We need the roof of a drone's body, 20,000 a year. It sheds rain and hose jets and lets cooling air out. Datum: amid the rotors at arm height; x right, y aft, z up, mm.

The body below is 136 wide, runs from y = -115 to 135, has a 66 mm front between 45° cheeks, and ends at z = 130. Foam tape, 1.8 wide and 1.5 thick, lies on its top edge. Four posts with 1.8 mm pilot holes end at z = 135, at (±47, -58) and (±47, 104). A fan with 750 mm² of open ring blows up through a duct whose 55 x 50 mouth is centred on (0, -50) at z = 137.5. A water-repellent mesh, 55 x 50 and 0.3 thick, is stuck to the roof's underside over that mouth.

Units looking up have faces at z = 133, with 1.5 mm foam rings round their 9 mm glasses at (±35, 58), 7 mm glasses at (±6, 58), a 13 mm lamp at (0, 0) and a 13 mm button at (0, 92). Rubber caps, 9 x 16 with the long side along y, plug in at (±40, 18), their 2.5 mm tethers at (±40, 40).

Water must run off and not stand on the windows' edges, so the crown rises from the eaves to a flat at z = 137. The slopes drain, but the flat is level and all the windows lie in it: on a parked drone drops still stand at their edges. The foam rings keep these out, and the glasses must be wiped before take-off. The rim stands outside the body's wall and hangs 1.5 mm below its top edge, so drips fall clear of the joint. Inside the rim a ledge at z = 131 squeezes the foam tape to 1 mm, which seals the joint.

PC-ABS, moulded 2 mm thick, draws straight up and down because every window looks up. Inside, a 1 mm shoulder round each glass, lamp and button brings the roof down to z = 134. That squeezes the 1.5 mm foam rings to 1 mm.

The air leaves through seven slots, 3.4 x 46 mm, in a panel raised 2.5 mm above the crown so that water on the roof flows round it. They open about 1,050 mm², more than the fan's own 750 mm², so by themselves they don't throttle it. But the mesh covers them: unless it is at least 71% open, it leaves less than 750 mm². The air flow must be measured, and a hose jet tried on the slots, with the mesh in place. Four 2.6 mm holes over the posts take 2.2 mm screws.

The model, in CadQuery:

```python
"""Top cover."""

import math
import cadquery as cq

WALL = 2
BODY_HALF, FACE_HALF = 68, 33
NOSE_Y = -115
TAIL_Y = 135
EAVE_Z = 131
CROWN_Z = 137
SHORT_BASE = 70
BARREL_H = 4
LENS_D, RANGER_D, RANGER_BASE, BUTTON_D = 9, 7, 12, 13
FOAM_RING_D = {LENS_D: 12, RANGER_D: 11, BUTTON_D: 18}
DECK_Z = CROWN_Z - BARREL_H  # faces of the modules that look up
FAN_Y = -50
SHOULDER_H = 1

BOTH = (1, -1)
COVER_SCREWS = [(s * 47, y) for s in BOTH for y in (-58, 104)]
EYES_Y = 58
WINDOWS = {
    LENS_D: [(s * SHORT_BASE / 2, EYES_Y) for s in BOTH],
    RANGER_D: [(s * RANGER_BASE / 2, EYES_Y) for s in BOTH],
    BUTTON_D: [(0, 0), (0, 92)],  # beacon and button
}
PORTS = [(s * 40, 18) for s in BOTH]


def outline(corners, z, inset=0):
    """A wire at height z through corners (x, y, radius), counterclockwise, drawn in by inset."""
    spots = [cq.Vector(x, y, z) for x, y, _ in corners]
    turns = []
    for k, corner in enumerate(corners):
        a = (spots[k] - spots[k - 1]).normalized()
        b = (spots[(k + 1) % len(spots)] - spots[k]).normalized()
        at = spots[k] + cq.Vector(-a.y - b.y, a.x + b.x, 0) * (inset / (1 + a.dot(b)))
        radius, half = max(corner[2] - inset, 0.3), math.acos(a.dot(b)) / 2
        run = radius * math.tan(half)
        middle = at + (b - a).normalized() * (radius / math.cos(half) - radius)
        turns.append((at - a * run, middle, at + b * run))
    edges = []
    for turn, following in zip(turns, turns[1:] + turns[:1]):
        edges.append(cq.Edge.makeThreePointArc(*turn))
        edges.append(cq.Edge.makeLine(turn[-1], following[0]))
    return cq.Wire.assembleEdges(edges)


def centred(w, h, radius, at=(0, 0)):
    return [(at[0] + i * w / 2, at[1] + j * h / 2, radius) for i, j in ((-1, -1), (1, -1), (1, 1), (-1, 1))]


def mirrored(half):
    """Corners for x > 0, completed about the y axis."""
    return half + [(-x, y, radius) for x, y, radius in reversed(half)]


def stepped(corners, levels):
    """One outline at several (height, inset): drafted walls with broken edges."""
    return cq.Workplane(obj=cq.Solid.makeLoft([outline(corners, z, inset) for z, inset in levels], True))


def pad(corners, start, end, draft, inset=0):
    """A block that narrows toward its end by the draft."""
    return stepped(corners, [(start, inset), (end, inset + abs(end - start) * math.tan(math.radians(draft)))])


def pegs(places, d, start, end):
    return cq.Workplane("XY", origin=(0, 0, start)).pushPoints(places).circle(d / 2).extrude(end - start)


PLAN = mirrored([(FACE_HALF, NOSE_Y, 9), (BODY_HALF, -80, 5), (BODY_HALF, 118, 10), (54, TAIL_Y, 10)])
TETHER, TETHER_D = 22, 2.5
LOUVRE = centred(68, 62, 8, at=(0, FAN_Y))
CROWN = [(EAVE_Z - 2.5, -1.4), (EAVE_Z + 1, -1.3), (EAVE_Z + 2.2, 0), (CROWN_Z - 0.7, 9), (CROWN_Z, 15)]

cover = (
    stepped(PLAN, CROWN)
    .union(pad(LOUVRE, CROWN_Z - 0.3, CROWN_Z + 2.5, 60))
    .cut(pad(PLAN, EAVE_Z - 3, EAVE_Z, 2, -0.25))
    .cut(stepped(PLAN, [(EAVE_Z - 0.2, 2), (CROWN_Z - WALL - 0.7, 9.5), (CROWN_Z - WALL, 15)]))
    .cut(pad(LOUVRE, CROWN_Z - WALL - 0.3, CROWN_Z + 0.5, 60, 0.6))
)
for k in range(-3, 4):
    cover = cover.cut(pad(centred(3.4, 46, 1.5, at=(7.8 * k, FAN_Y)), CROWN_Z + 4, EAVE_Z, 1))

# two grooves in the front slope, 0.8 mm deep and blind, so that no rain gets in
groove_floor = stepped(PLAN, [(z - 0.8, inset) for z, inset in CROWN])
for s in BOTH:
    slot = pad(centred(28, 5, 1, at=(s * 17, NOSE_Y + 7.5)), CROWN_Z + 1, EAVE_Z, 1)
    cover = cover.cut(slot.cut(groove_floor))

# Windows, with seats for the foam rings round the lenses
ceiling = CROWN_Z - WALL
for d, places in WINDOWS.items():
    cover = cover.union(pegs(places, FOAM_RING_D[d] - 0.2, ceiling - SHOULDER_H, ceiling))
    cover = cover.cut(pegs(places, d + 0.6, DECK_Z, DECK_Z + 6))

ports = (
    cq.Workplane("XY", origin=(0, 0, DECK_Z))
    .pushPoints(PORTS)
    .rect(9, 16)
    .extrude(6)
    .edges("|Z")
    .fillet(2)
)
cover = (
    cover.cut(ports)
    .cut(pegs([(x, y + TETHER) for x, y in PORTS], TETHER_D, DECK_Z, DECK_Z + 6))
    .cut(pegs(COVER_SCREWS, 2.6, EAVE_Z, CROWN_Z + 1))
)

result = cover
```
